A 70 kg spraying drone stands on a skid at each side, which also carries the tank in flight. Datum: ground below the aircraft's centre, x along it, y outward.

- Upper clamps: 28 mm bores along x, from |x|=74 to 174, at y=180, z=446, with an M4 cross bolt at |x|=124. Locating pegs drop into the bores at |x|=88 and need them empty up to |x|=96.
- Tank: rests on the skid at |x|=92, y=245, under a face at z=180. Saddles 30 mm wide hold a 28 mm round there.
- The drain cap hangs down to z=68 and must not touch the ground.
- Stance: at least 650 mm long and 500 mm between the two sides.
- Load: 344 N upward on each end's foot, a 2 g touchdown.
- Mud, stubble, pesticide; 800 a year.

One tube can serve both clamps, both feet and the tank's seat, without a weld that touchdowns would tire. The clamps and the saddles lie in a plane that leans outward by 13 degrees. The whole skid is bent in that plane, ten times with one 70 mm radius.

From each clamp a leg runs out and down to a foot. The tube then rises again to z = 166 and passes straight under the tank. The feet are flat from |x| = 288 to 396, a stance of 792 mm, and stand 559 mm apart.

The tube is 28 x 1.5 mm. Without help from the outer leg, it bends at the saddle's edge with 344 N x 289 mm / 785 mm³ = 127 MPa. 6061 is bent in the softer T4 temper and then aged to T6, which bears this well. Powder coating guards it against pesticide.

The ends stop at |x| = 100, clear of the pegs. Two 4.5 mm holes take the cross bolts.

CAD program (FreeCAD, mm):

```python
"""Skid. One tube, bent in its own plane: two legs, two feet and the raised middle that carries the tank.
The origin is midway between the upper clamps, on their bores' axis; x runs along the aircraft, y up in the skid's leaning plane, z outward across it."""

import math
import FreeCAD as App
import Part
from FreeCAD import Vector

WING_LOW = 180
SKID_D = 28
SKID_WALL = 1.5
SKID_R = 70
SKID_LEAN = 13
SKID_TOP = 446
SKID_MIDDLE = WING_LOW - SKID_D / 2
SKID_CORNERS = [(100, SKID_TOP), (222, SKID_TOP), (494, 174), (449, SKID_D / 2), (245, SKID_D / 2), (166, SKID_MIDDLE)]  # x, height above the ground
BLOCK_X = 124
X = Vector(1, 0, 0)
SIDES = (-1, 1)


def polar(r, angle, about=(0, 0)):
    return about[0] + r * math.cos(math.radians(angle)), about[1] + r * math.sin(math.radians(angle))


def about_y(half):
    """An outline from its half, mirrored about its second axis."""
    return [*half, *((-a, b) for a, b in reversed(half) if a)]


def fillet_polyline(points, radius):
    """An open wire through the points, its corners rounded."""
    points = [Vector(x, y, 0) for x, y in points]
    edges = []
    start = points[0]
    for before, corner, after in zip(points, points[1:], points[2:]):
        u = (before - corner).normalize()
        v = (after - corner).normalize()
        half = u.getAngle(v) / 2
        reach = radius / math.tan(half)
        first = corner + u * reach
        last = corner + v * reach
        middle = corner + (u + v).normalize() * (radius / math.sin(half) - radius)
        edges.append(Part.LineSegment(start, first).toShape())
        edges.append(Part.Arc(first, middle, last).toShape())
        start = last
    edges.append(Part.LineSegment(start, points[-1]).toShape())
    return Part.Wire(edges)


SKID_PATH = about_y([(x, (z - SKID_TOP) / math.cos(math.radians(SKID_LEAN))) for x, z in SKID_CORNERS])

path = fillet_polyline(SKID_PATH, SKID_R)


def rod(r):
    profile = Part.Wire([Part.makeCircle(r, Vector(*SKID_PATH[0], 0), X)])
    return path.makePipeShell([profile], True, False)


skid = rod(SKID_D / 2).cut(rod(SKID_D / 2 - SKID_WALL))

across = Vector(0, *polar(1, 90 + SKID_LEAN))
for s in SIDES:
    skid = skid.cut(Part.makeCylinder(4.5 / 2, 2 * SKID_D, X * (s * BLOCK_X) - across * SKID_D, across))

result = skid
Part.show(result)
```
